This is the fixed half of a spice jar's cap. A lid with one window turns on it. Heights are from the foot of the jar's neck.

- Jar neck: 26.1 mm across, 27.4 over a 1.5-turn thread of 2.5 pitch, whose crest starts at 8.5; rim at 13.5, mouth 23 mm.
- Holder: a cone of radius 15.7 at height 0, widening 13.5° a side, touching from height 8 up. The jar (1.1 N) hangs here.
- Lid: underside a sphere of radius 31.6, crown at 29.4; skirt bore 36.3, lower edge at 14.3. Six sprung hooks reach in to radius 13.5 at height 17.65, with 45° upper faces. A sprung nose opposite the window reaches radius 14.4 at heights 14.8 to 15.5.
- The 10 mm window is centred at radius 7.5.
- Three held settings: shut, sprinkle, pour 5 mm peppercorns.
- Food-safe, unscrewed for refilling. No unscrewing cores; 800,000 a year.

With no unscrewing core, the thread has to strip. Polypropylene allows that at a depth of 0.65 mm, 5% of the radius, if the wall can swell. The threaded sleeve is therefore only 1.1 mm thick, with an open gutter between it and the outer cone.

A shoulder at 13.5 mm stops on the neck's rim and seals, and a small cone centres it. The outer cone ends at height 14, so the holder carries the collar on its upper 6 mm.

A tower lifts a domed deck, 1.8 mm thick, against the lid. Its three fields lie 120° apart: blank, seven 2 mm holes, and one 8 mm hole. A groove round the tower has a 45° roof, set 0.3 mm into the hooks' path so that they stay bent and pull the lid down.

Three notches in the sleeve hold the settings, and a lip inside the lid's skirt keeps it from tilting. The groove can't be moulded in one piece with the sleeve: slides would have to reach it across the gutter's mouth, radius 14.9 to 17.2, where the steel that forms the gutter stands. So the collar is two polypropylene mouldings, which meet at height 15.5. The tower parts at 18.2 and needs no slides; its foot, 1.4 mm wide, has 0.5 mm more length to melt and is spin-welded on, driven by the pour hole and stopped with each field opposite a notch. If half of the melt, 0.35 mm² in section, flows into the groove's corner, its bead is 0.7 mm high; the lid's hooks pass 0.9 mm from that corner. The weld's dust is blown out, since spice passes here. The program draws each moulding, the tower with its extra length, and then joins them into one solid, the welded collar.

CAD program (CadQuery, mm):

```python
"""Cap collar. Screws on until a cone centres it on the neck's rim, and its shoulder seals there. Its deck is blank on +x.
The tower, with the deck, is a moulding of its own, spin-welded on."""

from math import radians, sqrt, tan
import cadquery as cq

INNER_FILLET = 0.5
LEAN = tan(radians(0.6))
NECK_T = 27.4
NECK_E = 26.1
NECK_H = 13.5
PITCH, THREAD_Z, THREAD_TURNS, CREST_W = 2.5, 8.5, 1.5, 0.5  # flanks of 45 degrees
CAP_R = 15.7
CAP_TAPER = tan(radians(13.5))
COLLAR_H = 14
RIM_H = 23.5
DOME_H = 7.7
SEAM = 0.3
LID_WALL, DECK_WALL, CAP_WALL = 1.8, 1.8, 1.1
COLLAR_BORE, COLLAR_E = NECK_T / 2 + 0.1, 26.3  # the thread is 5% of the radius deep, so that it strips off its core
SLEEVE_R, GUTTER_Z = 14.9, 5.5  # the gutter leaves the threaded sleeve thin, and free to swell
TOWER_R, TOWER_BORE, DECK_EDGE = 14.35, 12, 14  # the tower carries the deck
GUIDE_R = 18.05
GUIDE_WALL = 0.85
GUIDE_TOP = 15.5
GROOVE, RAMP_Z = 0.95, 18.2  # the groove round the tower, and the top of its 45 degree roof
MELT = 0.5  # extra length of the tower's foot, for the spin weld
CLICK = 0.5
CLICK_W = 0.6
CLICK_Z = 14.1
WINDOW_AT = 7.5
POUR_D, SPRINKLE_D, SPRINKLE_R = 8, 2, 3.2
SETTINGS = 3  # the dial is shut at 0
SPRINKLE, POUR = 360 / SETTINGS, 2 * 360 / SETTINGS


def cap_r(z):
    """Radius of the cap's cone, z above its lower edge."""
    return CAP_R + z * CAP_TAPER


DOME_R = (cap_r(RIM_H) ** 2 + DOME_H**2) / (2 * DOME_H)
DECK_R = DOME_R - LID_WALL  # the lid lies on the deck


def on_dome(radius, r):
    """The point at r from the axis, on a sphere about the centre of the lid's dome."""
    return r, RIM_H + DOME_H - DOME_R + sqrt(radius**2 - r**2)


def thread(root, crest, z):
    """A right-hand ridge on a wall of radius root, which starts on +x at the height z."""
    sunk = root + (0.3 if root > crest else -0.3)  # its ends have no run-out
    half = CREST_W / 2 + abs(crest - sunk)
    path = cq.Wire.makeHelix(PITCH, PITCH * THREAD_TURNS, root, center=cq.Vector(0, 0, z))
    return (
        cq.Workplane("XZ")
        .polyline([(sunk, z - half), (crest + 0.01, z - CREST_W / 2), (crest, z + CREST_W / 2), (sunk, z + half)])
        .close()
        .sweep(path, isFrenet=True)
    )


def click(gap):
    """Section of the detent's nose, on -x, with flanks of 45 degrees; with a gap, of its notch."""
    tip, half = SLEEVE_R - CLICK - gap, CLICK_W / 2 + gap
    return [(-tip, half), (-tip - 1, half + 1), (-tip - 1, -half - 1), (-tip, -half)]


def turned(outline, corners):
    """A solid of revolution about z, from the outline (r, z) of its section, with fillets at the selected corners."""
    section = cq.Sketch().face(outline.val()).vertices(corners).fillet(INNER_FILLET).reset()
    return cq.Workplane("XZ").placeSketch(section).revolve(360, (0, 0, 0), (0, 1, 0))


guide_bore = GUIDE_R - GUIDE_WALL
deck, ceiling = on_dome(DECK_R, DECK_EDGE), on_dome(DECK_R - DECK_WALL, TOWER_BORE - 0.15)
socket = [(TOWER_BORE, GUIDE_TOP), (TOWER_BORE, NECK_H), (NECK_E / 2, NECK_H), (COLLAR_BORE, NECK_H - 0.5), (COLLAR_BORE + NECK_H * LEAN, SEAM)]
cone = [(cap_r(SEAM), SEAM), (cap_r(COLLAR_H), COLLAR_H), (GUIDE_R, COLLAR_H), (GUIDE_R, GUIDE_TOP), (guide_bore, GUIDE_TOP)]
gutter = [(guide_bore - 0.1, COLLAR_H - 3.5), (cap_r(GUTTER_Z) - CAP_WALL, GUTTER_Z), (SLEEVE_R + 0.1, GUTTER_Z), (SLEEVE_R, GUIDE_TOP)]
foot = [(TOWER_BORE, GUIDE_TOP - MELT), (TOWER_R - GROOVE, GUIDE_TOP - MELT)]  # drawn before it melts
groove = [(TOWER_R - GROOVE, RAMP_Z - GROOVE), (TOWER_R, RAMP_Z)]

collar_outline = cq.Workplane("XY").polyline([*socket, *cone, *gutter]).lineTo(*socket[0]).close()
tower_outline = (
    cq.Workplane("XY")
    .polyline([ceiling, *foot, *groove, deck])
    .threePointArc(on_dome(DECK_R, deck[0] / 2), on_dome(DECK_R, 0))
    .lineTo(*on_dome(DECK_R - DECK_WALL, 0))
    .threePointArc(on_dome(DECK_R - DECK_WALL, ceiling[0] / 2), ceiling)
    .close()
)
at_ceiling, at_gutter_out, at_gutter_in = [
    cq.selectors.NearestToPointSelector((r, z, 0)) for r, z in (ceiling, *gutter[1:3])
]
collar = turned(collar_outline, at_gutter_out + at_gutter_in)
tower = turned(tower_outline, at_ceiling)
collar = collar.union(thread(COLLAR_BORE, COLLAR_E / 2, THREAD_Z - CREST_W - (NECK_T - COLLAR_E) / 2))  # bears under the neck's thread

sprinkle = (
    cq.Workplane("XY", origin=(0, 0, RIM_H))
    .transformed(rotate=(0, 0, SPRINKLE))
    .center(WINDOW_AT, 0)
    .circle(SPRINKLE_D / 2)
    .polarArray(SPRINKLE_R, 30, 360, 6)
    .circle(SPRINKLE_D / 2)
    .extrude(DOME_H)
)
pour = (
    cq.Workplane("XY", origin=(0, 0, RIM_H))
    .transformed(rotate=(0, 0, POUR))
    .center(WINDOW_AT, 0)
    .circle(POUR_D / 2)
    .extrude(DOME_H)
)
tower = tower.cut(sprinkle).cut(pour)

notch = (
    cq.Workplane("XY", origin=(0, 0, CLICK_Z - 0.2))
    .polyline(click(0.05))
    .close()
    .extrude(GUIDE_TOP - CLICK_Z + 0.2)
)
for turn in (0, SPRINKLE, POUR):  # a notch for each setting
    collar = collar.cut(notch.rotate((0, 0, 0), (0, 0, 1), turn))

result = collar.union(tower)  # as welded: the foot's extra length is lost in the lower moulding
```
